- Shaft on which a robot's head nods, with a slipping clutch on it; 100 a year, indoors.
- Datum: midway between two flanged bearings of 8 mm bore, whose outer faces lie at ±18.1.
- At + : a friction washer, a 6 mm wide gear wheel and a second washer fill 21 to 29. Washers and wheel are 8 mm in the bore, and the washers 20 outside.
- Next, the head's drive arm (29 to 32) turns with the shaft, and squeezes the clutch. It needs room for a 1.6 mm washer, a 0.75 mm disc spring and two 4 mm M8 nuts.
- At − : an angle sensor with an 8 mm bore, flatted 3 mm from the axis, from −20.2 to −27; then the head's second arm, −29 to −32, with a 5.2 mm hole.
- The clutch slips at 1.8 N m. A push on the head puts 164 N across the shaft at each arm.

Bearings, clutch and sensor all ask for 8 mm, so I turn one stepped shaft from C45, 7.99 mm where they sit and 82 mm long. An arm's 164 N, 15 mm outside the bearing's middle, gives 2.5 N m and 49 MPa, far below C45's yield. Twisting adds 18 MPa at slip.

A collar of 20 by 2 mm is the clutch's fixed face, at 21. Beside it a step of 10.4 mm bears on the bearing's inner ring only, so that the collar can't rub on the outer one. On the other side a groove for a circlip, with 0.5 mm left for a shim, sets the end play.

Two flats, 3 mm from the axis, turn the sensor and the drive arm. The arm can still slide along its flat, so the nuts press on the clutch.

The + end is threaded M8 for those nuts. The − end steps down to M5 at −29, and that shoulder clamps the second arm. The shaft is oiled against rust, but from the collar's clutch face to the + end it is degreased before assembly and stays dry: the friction washers slide on over the thread, and oil on them would let the clutch slip far below 1.8 N m.

CAD program (OpenSCAD, mm):

```openscad
// Tilt shaft.

$fn = 96;

CHEEK_X = 14;
CHEEK_T = 3;
TILT_BEARING = [8, 16, 5];
TILT_FLANGE = [18, 1.1];
TILT_SHIM = [8.1, 10, 0.5];  // chosen to leave 0.1 of end play
GEAR_X = 22;
CLUTCH_D = 20;
LINING_T = 1;
ARM_X = 29;
SHAFT_ENDS = [-39, 43];
SHAFT_FLAT = 3;

CHEEK_OUT = CHEEK_X + CHEEK_T;
BEARING_OUT = CHEEK_OUT + TILT_FLANGE[1];
SHIM_OUT = BEARING_OUT + TILT_SHIM[2];
COLLAR_X = GEAR_X - LINING_T;
CIRCLIP_8 = [0.8, 0.9, 7.6];
SHAFT_D = TILT_BEARING[0] - 0.01;

SHAFT_FLATS = [
    [-ARM_X - 1, -BEARING_OUT - 2],
    [ARM_X - 0.6, SHAFT_ENDS[1] + 1]
];

// The half section (radius, z) of the shaft.
module tilt_shaft_outside() {
    r = SHAFT_D / 2;
    first = SHAFT_ENDS[0];
    last = SHAFT_ENDS[1];
    step = 5.2;
    collar = CLUTCH_D / 2;

    polygon([
        [0, first],
        [1.9, first],
        [2.5, first + 0.6],
        [2.5, -ARM_X],
        [r - 0.2, -ARM_X],
        [r, 0.2 - ARM_X],
        [r, BEARING_OUT],
        [step, BEARING_OUT],
        [step, COLLAR_X - 2],
        [collar, COLLAR_X - 2],
        [collar, COLLAR_X],
        [r, COLLAR_X],
        [r, last - 1.2],
        [r - 1.2, last],
        [0, last]
    ]);
}

// The half section of a turned groove.
module groove(r0, r1, z0, z1) {
    translate([r0, z0])
        square([r1 - r0, z1 - z0]);
}

// M5 at one end, M8 at the other
module shaft() {
    difference() {
        rotate_extrude()
            difference() {
                tilt_shaft_outside();
                groove(CIRCLIP_8[2] / 2, SHAFT_D, -SHIM_OUT - CIRCLIP_8[1], -SHIM_OUT);
            }

        // for the potentiometer and the drive arm
        for (z = SHAFT_FLATS)
            translate([SHAFT_FLAT, -SHAFT_D, z[0]])
                cube([SHAFT_D, 2 * SHAFT_D, z[1] - z[0]]);
    }
}

shaft();
```
